The load deck of a mobile robot closes its chassis and carries a frame with a robot arm. Datum is its centre, X across, Y along. It fills the body's outline: corners at (±175, ±460) with radius 150 and (±400, ±360) with 4.5. M10 screws hold it to four supports at (±200, ±185). The frame's rails need M8 at X ±200, Y ±60 and ±232. Gas springs rise through at (±257, 70), with 22 mm heads; each pulls up with 3,000 N at most on two M6 at (±242, 54) and (±242, 86). Cover pins of 6 mm stand at (±120, ±442.25) and (±382.25, ±52.5). Screws under the deck at (±330, ±307.5) need a driver's way. Twelve electrical units stand on top, and scanner-slot liners hang below, on M4 and M5. Looms and air pass at all four sides. 150 a year.

Nearly everything bolts to this piece, so it must be thick enough to hold threads and still light. In 10 mm 6061-T6 it weighs about 18 kg; steel of that thickness would weigh over 50. It is laser cut to the body's outline, then tapped and reamed in a jig.

The gas springs load it hardest. 3,000 N acts 57 mm outside the line of rail screws: 171 N m on a strip 100 wide, 1,667 mm³, is 103 MPa.

Each spring gets a 26 mm hole, which passes its head with 2 mm all round. Four openings of 110 x 40 with 12 mm corners let looms and air rise, at Y ±305 and X ±290, clear of the rails. The supports' holes are 11 mm. Holes of the same size over the lower screws let a driver through, so those screws come out with the deck in place. The pins press into 5.97 holes, and all threads go right through.

CAD program (CadQuery, mm):

```python
"""Deck plate. Roof of the scanner slot, and load deck of the bare base."""

import cadquery as cq

CLEAR = {10: 11}  # ISO 273 medium
PIN_SEAT = {6: 5.97}  # reamed press seats for ISO 2338 m6 pins
WIDTH, LENGTH = 800, 920
NOSE_X, SIDE_Y = 175, 360  # corners of the swept-back cheeks
NOSE_R, CORNER_R = 150, 4.5
SKIN = 1.5  # sheet of skirt, liner and shell; also their tabs' bend radius
SEAM = 2  # between the front and rear halves
DECK_T = 10
TAB_HOLE = 17
COVER_PIN = (6, 12)
LINER_APEX, LINER_SIDE = (55, 343), (394, 110)
WEB_T = 5
BEAM_Y = 290
LUG = 30
LUG_X = 330
POST_X = 200
POST_Y = 185
SWING_X = 279
SWING_T = 34
PIVOT_Y = 210
STRUT_PIN_LENGTH = 10  # ISO 7379
SWING_STRUT, STRUT_HOLE = (-140, -11), 26  # lower eye from the pivot; way through the deck
STRUT_BLOCK, STRUT_BLOCK_HOLES = (20, 50, 30), 32
RAIL_SCREWS = (-232, -60, 60, 232)
RISER_X, RISER_Y, RISER = 290, 305, (110, 40)
RISER_R = 12
UNITS = {
    "Wheel driver": dict(screws=(114, 50), m=4, at=[(302, -175), (-302, -175)]),
    "Contactor": dict(screws=(58, 0), m=5, at=[(-300, 262), (-300, 200)]),
    "Precharge relay": dict(screws=(56, 0), m=4, at=[(-300, 135)]),
    "Charge relay": dict(screws=(56, 0), m=4, at=[(300, 265)]),
    "Charge diode": dict(screws=(84, 0), m=4, at=[(300, 200)]),
    "Main fuse": dict(screws=(78, 0), m=5, at=[(300, -95)]),
    "Supply block": dict(screws=(98, 0), m=5, at=[(300, 130)]),
    "Bus block": dict(screws=(104, 0), m=5, at=[(-300, -95)]),
    "Logic block": dict(screws=(48, 0), m=4, at=[(-300, -250)]),
    "Arm controller": dict(screws=(306, 180), m=5, at=[(0, 0)]),
}


def corners_of(dx, dy, x=0, y=0):
    return sorted({(x + i * dx / 2, y + j * dy / 2) for i in (-1, 1) for j in (-1, 1)})


def front_half(nose, side):
    right = [(nose[0], -nose[1]), (side[0], -side[1]), (side[0], -SEAM / 2)]
    return [(-x, y) for x, y in right[::-1]] + right


PLAN = front_half((NOSE_X, LENGTH / 2), (WIDTH / 2, SIDE_Y))
LINER_PLAN = front_half(LINER_APEX, LINER_SIDE)
LEFT_SIDE, LEFT_CHEEK, NOSE, RIGHT_CHEEK, RIGHT_SIDE = range(5)
LINER_TABS = [(LEFT_CHEEK, (-110, 110)), (RIGHT_CHEEK, (-110, 110))]
SHELL_TABS = [(LEFT_SIDE, (-128,)), (NOSE, (-120, 120)), (RIGHT_SIDE, (128,))]


def both_ends(spots):
    return [*spots, *[(-x, -y) for x, y in spots]]


def tab_holes(path, tabs):
    """Holes inward of a band's flats, placed along each from midway between its corners."""
    spots = []
    for k, places in tabs:
        a, b = cq.Vector(*path[k]), cq.Vector(*path[k + 1])
        way = (b - a).normalized()
        inward = cq.Vector(-way.y, way.x)
        for along in places:
            p = (a + b) * 0.5 + way * along + inward * (SKIN / 2 + TAB_HOLE)
            spots.append((p.x, p.y))
    return spots


SKIRT_SCREWS = corners_of(2 * LUG_X, 0, 0, -BEAM_Y - (WEB_T + LUG) / 2)  # reached through holes in the deck plate
POSTS = corners_of(2 * POST_X, 2 * POST_Y)
SIDES = (1, -1)  # right, left


def unit_screws(m):
    return [spot for u in UNITS.values() if u["m"] == m for x, y in u["at"] for spot in corners_of(*u["screws"], x, y)]


STRUT_X = SWING_X - (SWING_T + STRUT_PIN_LENGTH) / 2
STRUT_Y = PIVOT_Y + SWING_STRUT[0]
STRUT_BLOCKS = [(side * (STRUT_X - (STRUT_PIN_LENGTH + STRUT_BLOCK[0]) / 2), STRUT_Y) for side in SIDES]
STRUT_BOLTS = [spot for at in STRUT_BLOCKS for spot in corners_of(0, STRUT_BLOCK_HOLES, *at)]
RAIL_BOLTS = [(side * POST_X, y) for side in SIDES for y in RAIL_SCREWS]
DECK_THREADS = {
    4: unit_screws(4),
    5: unit_screws(5) + both_ends(tab_holes(LINER_PLAN, LINER_TABS)),
    6: STRUT_BOLTS,
    8: RAIL_BOLTS,
}

deck = (
    cq.Workplane("XY")
    .polyline(both_ends(PLAN[1:-1]))
    .close()
    .extrude(DECK_T)
    .edges("|Z and (<X or >X)")
    .fillet(CORNER_R)
    .edges("|Z and (<Y or >Y)")
    .fillet(NOSE_R)
)

# looms and cooling air
riser = cq.Workplane("XY").box(*RISER, DECK_T, centered=(True, True, False)).edges("|Z").fillet(RISER_R)
for angle, reach in ((0, RISER_Y), (90, RISER_X)):
    for side in SIDES:
        deck = deck.cut(riser.translate((0, side * reach, 0)).rotate((0, 0, 0), (0, 0, 1), angle))

deck = (
    deck.faces(">Z")
    .workplane(origin=(0, 0, DECK_T))
    .pushPoints(corners_of(2 * STRUT_X, 0, 0, STRUT_Y))
    .hole(STRUT_HOLE)
    .pushPoints(POSTS + both_ends(SKIRT_SCREWS))
    .hole(CLEAR[10])
    .pushPoints(both_ends(tab_holes(PLAN, SHELL_TABS)))
    .hole(PIN_SEAT[COVER_PIN[0]])
)
for m, spots in DECK_THREADS.items():
    deck = deck.pushPoints(spots).hole(m)

result = deck
```
